A finger-tracking glove reads each finger by a 0.8 mm string that turns a potentiometer, and this piece winds that string. It must pay out at least 55 mm in the shaft's 300°, with the string leaving 10.2 mm in front of the potentiometer's mounting face. The splined shaft is 6 mm across and ends at 15, with a slit 1 wide from 8 to 15; a spring's tongue fills the slit up to 11. A fixed cup of radius 10.8 stands inside up to 10.6, a fixed rim reaches up to 6.2 from radius 14.25 on, the trough inside it falls at 45° to 3.6 and leaves room for the string's 1.9 knot, and a cover surrounds it with a bore of radius 14.9, which narrows from 12.7 on to a front opening of radius 13.2 at 14.4. The string pulls with up to 1.5 N, and the piece must push on by hand.

Fifty-five millimetres in 5.24 rad needs a winding radius of at least 10.5, but the cup already fills 10.8. The groove therefore goes outside it, at 12.7. With the string's half thickness that makes 13.1 and gives 68 mm.

The spool is a shallow bell of PLA, hollow to radius 11.2 and 14.5 outside, which leaves 0.4 to both cup and cover. Its front steps down to 12.8 to pass the cover's opening, while the shoulder behind stays too wide to come out.

Torque goes through a 0.9 bar across the bore, lying in the shaft's slit. Its two tapered feet find the slit and stop on the spring's tongue. Three small ribs at 5.92 crush on the splines, so it centres and grips without glue.

It prints face down, with the bar starting on the bed; the groove's rear flank and the shoulder slope at 45°. The string's knot sits in a notch behind a 1.5 hole.

The model, in CadQuery:

```python
"""Spool."""

import cadquery as cq

LEAD_IN = 0.4
SHAFT_END = 15
SLIT_W = 1
SLIT_L = 7
SPRING_W = 3
SPRING_Z = SHAFT_END - SLIT_L
SPOOL_R, SPOOL_FACE_R, SPOOL_BACK, SPOOL_HOLLOW_R, SPOOL_WEB, SPOOL_SHOULDER = 14.5, 12.8, 7.2, 11.2, 11.6, 12.2
GROOVE_R, GROOVE_Z, GROOVE_W = 12.7, 10.2, 1.2
SPOOL_BORE, BAR_W, BAR_FOOT, FEET_APART = 6.2, 0.9, 0.7, 2
RIBS, RIB_W, RIB_BORE = 3, 0.4, 5.92  # crush ribs centre it on the splines and let go at 45 N or less; a loose print is still driven by its bar and kept in by the cover's lip
KNOT_HOLE, KNOT_R, KNOT_ANGLE, KNOT_NOTCH = 1.5, 12.8, 130, (3, 0.8)

bore, depth, front, back = SPOOL_BORE / 2, SPOOL_R - GROOVE_R, GROOVE_Z + GROOVE_W / 2, GROOVE_Z - GROOVE_W / 2
foot = SPRING_Z + SPRING_W

spool = (
    cq.Workplane("XZ")
    .polyline([
        (bore, SHAFT_END), (bore, SPOOL_WEB + LEAD_IN), (bore + LEAD_IN, SPOOL_WEB), (SPOOL_HOLLOW_R, SPOOL_WEB),
        (SPOOL_HOLLOW_R, SPOOL_BACK + LEAD_IN), (SPOOL_HOLLOW_R + LEAD_IN, SPOOL_BACK), (SPOOL_R, SPOOL_BACK),
        (SPOOL_R, back - depth), (GROOVE_R, back), (GROOVE_R, front), (SPOOL_R, front), (SPOOL_R, SPOOL_SHOULDER),
        (SPOOL_FACE_R, SPOOL_SHOULDER + SPOOL_R - SPOOL_FACE_R), (SPOOL_FACE_R, SHAFT_END),
    ])
    .close()
    .revolve(360, (0, 0, 0), (0, 1, 0))
)

rib_plane = cq.Workplane("XY", origin=(0, 0, SPOOL_WEB + LEAD_IN))
rib_length = SHAFT_END - SPOOL_WEB - LEAD_IN
ribs = (
    rib_plane.polarArray(RIB_BORE / 2 + RIB_W / 2, 90, 360, RIBS)
    .polygon(4, 2 * RIB_W)
    .extrude(rib_length)
    .cut(rib_plane.circle(RIB_BORE / 2).extrude(rib_length, combine=False))
)

# the bar lies in the shaft's slit and carries the torque; its two tapered feet find the slit, and are the spool's stop
bar = (
    cq.Workplane("YZ")
    .polyline([
        (-BAR_FOOT / 2, foot), (BAR_FOOT / 2, foot), (BAR_W / 2, SPOOL_WEB),
        (BAR_W / 2, SHAFT_END), (-BAR_W / 2, SHAFT_END), (-BAR_W / 2, SPOOL_WEB),
    ])
    .close()
    .extrude(bore + LEAD_IN + 0.1, both=True)
)
feet_gap = cq.Workplane("XY", origin=(0, 0, foot)).rect(FEET_APART, SLIT_W).extrude(SPOOL_WEB - foot)

# the string's knot lies in the notch behind this hole, clear of the fixed rim and its trough
notch_w, notch_h = KNOT_NOTCH
knot_plane = cq.Workplane("XY", origin=(KNOT_R, 0, SPOOL_BACK))
knot_notch = (
    knot_plane.rect(2 * (SPOOL_R - SPOOL_HOLLOW_R), notch_w)
    .extrude(notch_h)
    .rotate((0, 0, 0), (0, 0, 1), KNOT_ANGLE)
)
knot_hole = (
    knot_plane.circle(KNOT_HOLE / 2)
    .extrude(GROOVE_Z - SPOOL_BACK, combine=False)
    .rotate((0, 0, 0), (0, 0, 1), KNOT_ANGLE)
)

result = spool.union(ribs).union(bar).cut(feet_gap).cut(knot_notch).cut(knot_hole)
```
